- Clamps an endoscope's window holder and carries the eyecup. 400 of them a year.
- Datum: arm's flange; plus is toward the eye.
- Housing: M12 × 0.5 outside thread from 30.1 to 33.8.
- Window holder: flange Ø11.3 from 33.8 to 35.6, to be pressed forward; then a Ø8 nose to 39.6.
- Focus ring: Ø21, rear face at 29.0. It turns and must not rub.
- Eyecup: front face Ø19 at 31.7, threaded M15 × 0.5 inside for 5.6, floor at 38.1.
- An O-ring 8 × 1 round the holder's nose seals against the eyecup's floor, at 20% squeeze.
- Must come off at service, but offer the user no grip.
- Heat-resistant locking compound on both threads, so that the collar stays put when the eyecup is twisted.
- Load: 50 N sideways at 40.9.
- Washing, steam at 134 °C.

The load is mild. At the thinnest ring, Ø14.3 round the M12 thread, 50 N × 9.2 mm / 145 mm³ gives 3 MPa. Aluminium 6061 is strong enough and saves mass; anodising protects it in steam and neutral detergent. Alkaline detergent strips it, so the endoscope's instructions must call for a neutral one.

It is turned and threaded inside and out. The front rim, Ø19 × 2.5 mm, starts at 29.2, 0.2 mm clear of the focus ring, and its rear face stops the eyecup. Inside, the M12 thread is 5.4 mm deep. A floor 1.7 mm thick then bears on the window holder's flange, with a Ø8.1 hole for the nose.

Behind that floor a Ø10.8 recess holds the O-ring. The eyecup's floor closes it to 0.8 mm, while the collar's end stays 0.1 mm short of touching.

A driver slot, 1 mm wide, crosses the rear end. The eyecup hides it. It is 0.6 mm deep and the recess 0.7 mm, so the O-ring's seat stays whole.

CAD program (CadQuery, mm):

```python
"""Rear collar. Z = 0 is its front face, 29.2 mm from the arm's flange; plus is toward the eye."""

import cadquery as cq

FINE = 0.5                                  # pitch of both threads
GAP = 0.1
RELIEF_W, RELIEF_DEEP = 1.1, 0.35           # behind outside threads
SQUEEZED = 0.8
DRIVER_W, DRIVER_DEEP = 1, 0.6              # slot for a forked driver, which straddles the holder's nose
RING_L = 28.8
END_FLOAT = 0.2
COLLAR_D, COLLAR_L = 19, 2.5
COLLAR_M, COLLAR_SEAL_D = 12, 10.8
CUP_M = 15
CUP_THREAD_L = 4.8
CUP_HOLE_L = 6.4
HOUSING_L = 33.8
HOLDER_FLANGE_T = 1.8
HOLDER_NOSE_D = 8
COLLAR_AT = RING_L + 2 * END_FLOAT
COLLAR_HOLE_L, COLLAR_END = HOUSING_L + HOLDER_FLANGE_T - COLLAR_AT, COLLAR_L + CUP_HOLE_L - GAP
PUPIL_D = HOLDER_NOSE_D + GAP

# Rows of (diameter, z)
COLLAR_RELIEF_D = CUP_M - 2 * RELIEF_DEEP
COLLAR_OUT = [
    (COLLAR_D - 2 * GAP, 0),
    (COLLAR_D, GAP),
    (COLLAR_D, COLLAR_L - GAP),
    (COLLAR_D - 2 * GAP, COLLAR_L),
    (COLLAR_RELIEF_D, COLLAR_L),
    (COLLAR_RELIEF_D, COLLAR_L + RELIEF_W),
    (CUP_M, COLLAR_L + RELIEF_W),
    (CUP_M, COLLAR_L + CUP_THREAD_L - RELIEF_DEEP),
    (COLLAR_RELIEF_D, COLLAR_L + CUP_THREAD_L),
    (COLLAR_RELIEF_D, COLLAR_END),
]
COLLAR_TAPPED = COLLAR_HOLE_L - 2 * FINE
FACE_GLAND = COLLAR_END + GAP - SQUEEZED    # the eyecup's floor presses this O-ring
COLLAR_IN = [
    (COLLAR_M, 0),
    (COLLAR_M, COLLAR_TAPPED),
    (COLLAR_M - FINE, COLLAR_TAPPED),
    (COLLAR_M - FINE, COLLAR_HOLE_L),
    (PUPIL_D, COLLAR_HOLE_L),
    (PUPIL_D, FACE_GLAND),
    (COLLAR_SEAL_D, FACE_GLAND),
    (COLLAR_SEAL_D, COLLAR_END),
]

collar = (
    cq.Workplane("XZ")
    .polyline([(d / 2, z) for d, z in COLLAR_OUT + COLLAR_IN[::-1]])
    .close()
    .revolve(360, (0, 0), (0, 1))
)
driver_slot = cq.Workplane("XY", origin=(0, 0, COLLAR_END)).box(DRIVER_W, 2 * CUP_M, 2 * DRIVER_DEEP)

result = collar.cut(driver_slot)
```
